Four status lamps of a motor drive shine through light pipes in its lid. A small window panel carries these pipes. Measure from the panel's middle, x along the drive.

1. The lid has a flat recess, 25.4 x 38.4 mm with 2.2 mm corners and 0.5 to 1.2 deep. The panel is bonded in it.
2. The light pipes have 2.8 mm stems and 3.3 mm lens heads, at (-5, -13), (-5, -8), (-1, 13) and (-6, 13). They hang by their heads and are bonded.
3. An M3 x 5 button-head screw holds the panel at (-3, 5). The lid gives it 3.5 mm of thread.
4. The lid reaches 85 °C and is hosed down.
5. 600 a year.

The lid's 85 °C is close to where acrylic softens, while polycarbonate stays stiff well above it. I rout the panel and its holes from 2 mm opal polycarbonate sheet, because a laser scorches polycarbonate and would leave brown edges. A flat outline with five holes needs no mould.

At 25 x 38 mm it has 0.2 mm of play all round in the recess, as room for adhesive, and its corners are rounded to 2 mm.

The pipe holes are 3 mm. The 2.8 mm stems drop through and the 3.3 mm heads stop on the face. The closest holes are 5 mm apart, which leaves 2 mm of plastic between them.

The thickness also suits the screw: of its 5 mm, 2 pass through the panel and 3 go into the lid's thread. Its hole is 3.4 mm, so the screw only clamps and doesn't strain the plastic sideways.

The part in CadQuery (millimetres):

```python
"""Status window."""

import cadquery as cq

WINDOW_L = 25
WINDOW_W = 38
WINDOW_T = 2
WINDOW_SCREW_AT = (-3, 5)
LAMPS_AT = ((-5, -13), (-5, -8), (-1, 13), (-6, 13))
PIPE_HOLE = 3
CLEARANCE = {3: 3.4, 4: 4.5, 5: 5.5, 6: 6.6}


def window_blank():
    return (
        cq.Sketch()
        .rect(WINDOW_L, WINDOW_W)
        .vertices()
        .fillet(2)
        .reset()
        .push([WINDOW_SCREW_AT])
        .circle(CLEARANCE[3] / 2, mode="s")
        .reset()
        .push(LAMPS_AT)
        .circle(PIPE_HOLE / 2, mode="s")
        .reset()
    )


window = cq.Workplane("XY").placeSketch(window_blank()).extrude(WINDOW_T)

result = window
```
